Fitters plug in a robot's last motor through a round opening in the side of its hand, and this part closes it afterwards. The opening is Ø50 in a flat seat of Ø70, with four M3 threads, 6.5 deep, on Ø60 at 45° to the hand's edges; the plugs inside come within 10 mm of the seat. Dust and weld spatter must stay out, nothing loads the part but a knock, and 300 are needed a year.

A flat disc would cover the hole, but it could sit off centre and leave dust a straight way in under its edge. I turn the cover from 6061 bar with a spigot of Ø49.7, 2 deep. It finds the opening with 0.3 of play, puts the holes over their threads and makes dust turn a corner. It stays 8 mm clear of the plugs.

The disc is Ø68 x 3. M3 button heads on Ø60 reach out to Ø65.7, so they sit fully on metal, and the disc still drops into the Ø70 seat with 1 mm all round. Four 3.4 holes go through.

Spatter doesn't burn through 3 mm of aluminium as it would through a plastic cap. The spigot side is turned first, then the part is reversed for its outer face, drilled and painted.

The part in CadQuery (millimetres):

```python
"""Hand cover."""

import cadquery as cq

CLEAR = {2: 2.4, 3: 3.4, 4: 4.5, 5: 5.5, 6: 6.6, 8: 9, 10: 11}
EDGE = 0.5  # lead-in on every bore and spigot
CAP_PLAY = 0.3

HAND_WAY = 50
HAND_LID_D = 68
HAND_LID_T = 3

spigot = (
    cq.Workplane("XY")
    .workplane(offset=-2)
    .circle((HAND_WAY - CAP_PLAY) / 2)
    .extrude(2)
    .faces("<Z")
    .edges()
    .chamfer(EDGE)
)

result = (
    cq.Workplane("XY")
    .circle(HAND_LID_D / 2)
    .extrude(HAND_LID_T)
    .edges("%CIRCLE")
    .chamfer(EDGE)
    .union(spigot)
    .faces(">Z")
    .workplane(origin=(0, 0, HAND_LID_T))
    .polarArray(60 / 2, 45, 360, 4)
    .hole(CLEAR[3])
)
```
